- A sheet-steel front panel parts a room from a bay full of outdoor air. This piece lies on the panel's inner face and keeps its room side from sweating.
- Room: 23 °C, 45 % humidity, dew point 10.4 °C. Bay: -10 °C. Surface resistances: 0.13 m²K/W in the room, 0.08 in the bay.
- Datum: x from the panel's centre, z from its lower edge, depth from its inner face; mm.
- The panel is 558 high. Two steel stiffening ribs, 12 deep, cross it, with inner faces at z 36.5 and 523.5. Their feet, 1.5 thick, lie flat on the panel between the ribs, down from the upper one and up from the lower.
- The panel is put on from the front. The lining must enter a frame opening that ends at x ±373.
- Nearest part in the bay: screw heads at depth 16.4.
- Quantity: 2,000 a year.

The thickness follows from the dew point. Bare, the panel's face would fall to 23 - 33 x 0.13 / 0.21 = 2.6 °C and run with water. With 10 mm of foam, at an assumed 0.037 W/mK or 0.27 m²K/W, it stays at 23 - 33 x 0.13 / 0.48 = 14 °C. Half that thickness would give 10.6 °C, which leaves no margin over 10.4.

That holds for the lined field only. Above and below it some 37 of panel has no foam, and the ribs stand in the cold air. Per metre of its length, such a strip gains about 0.3 W/K from the room and 0.9 through the sheet from the lined field, and loses at least 0.5 to the bay: (0.3 x 23 + 0.9 x 14 - 0.5 x 10) / 1.7 = 8.5 °C at best. That is 2 °C under the dew point, so foam alone would leave the panel's edges to sweat. The panel's designer is therefore asked for an anti-sweat heating cable, as cold-room doors have: 5 thick, 2.4 m long, 15 W/m, with an earthed braid, held by aluminium tape round the panel under the pad's edge. The wiring's designer is asked for its 36 W at 230 V, through a plug that parts when the panel comes off. With the ribs' bare faces, the loss to the bay comes to some 0.7 W/K. Even then, and if a fifth of the heat is lost through the foam, the cable keeps the edges at (0.3 x 23 + 0.9 x 14 - 0.7 x 10 + 12) / 1.9 = 13 °C.

At 10 deep it also stays 6 clear of the screw heads behind.

The pad is a rectangle, 741 x 483. It stops 2 from each rib, just clear of the rib's fold, and 2.5 inside the frame's opening on each side, so it doesn't catch when the panel is put on. It runs over the ribs' flat feet instead of being cut round them: foam gives way over 1.5 mm of steel, and the strips there stay insulated.

It has two layers, each 5 thick. The one on the panel ends 7 short of the pad's edge all round, which leaves a rebate for the cable, and its corners have a radius of 25, so the cable isn't kinked. The rebate is open at the edge, where the cable's lead comes out.

Steel-rule dies cut both layers from the same 5 mm foam. They are glued together, and an adhesive back holds the pad on the panel, over the taped cable.

The part in build123d (millimetres):

```python
"""Lower panel lining. With -10 C in the outdoor fan's bay and 23 C in the room, the panel's face stays at 14 C where it is lined; the dew point at 45 % is 10.4 C.
A heating cable on the panel, in the rebate under the pad's edge, keeps the unlined margins at 13 C.
The glued face lies on y = 0, and the depth into the bay runs to -y."""

from build123d import *

T = 1.5
T_HEAVY = 2
RELIEF = 2 * T + 0.5  # a flange ends this far short of a crossing fold
WIDTH = 800
X_SHELL = WIDTH / 2 - T_HEAVY
X_OPEN = X_SHELL - 25  # edge of the sides' lips
X_CROSS = X_OPEN - 0.5
ROW_IN = 11
Z_LOW_ROW = ROW_IN
Z_DECK_ROW = 543
Z_STIFFENERS = (Z_LOW_ROW + 24, Z_DECK_ROW - 18)
LINING = 10
CABLE_REBATE, CABLE_BEND = 7, 25  # the heating cable, 5 thick, runs round the layer on the panel


def at_y(y):
    """Sketches lie in x and z; a positive extrusion runs to -y."""
    return Plane.XZ.offset(-y)


def oblong(plane, w, h, centres=((0, 0),), r=0):
    with BuildSketch(plane) as sketch:
        with Locations(*centres):
            RectangleRounded(w, h, r) if r else Rectangle(w, h)
    return sketch.sketch


def band(plane, half, start, end):
    """A rectangle, even about the plane's second axis."""
    return oblong(plane, 2 * half, end - start, [(0, (start + end) / 2)])


def lining_pad(half, start, end):
    with BuildPart() as lining:
        extrude(oblong(at_y(0), 2 * (half - CABLE_REBATE), end - start - 2 * CABLE_REBATE, [(0, (start + end) / 2)], r=CABLE_BEND), LINING / 2)
        extrude(band(at_y(-LINING / 2), half, start, end), LINING / 2)  # it covers the cable
    return lining.part


ribs = Z_STIFFENERS

result = lining_pad(X_CROSS - 2, ribs[0] + RELIEF, ribs[1] - RELIEF)
```
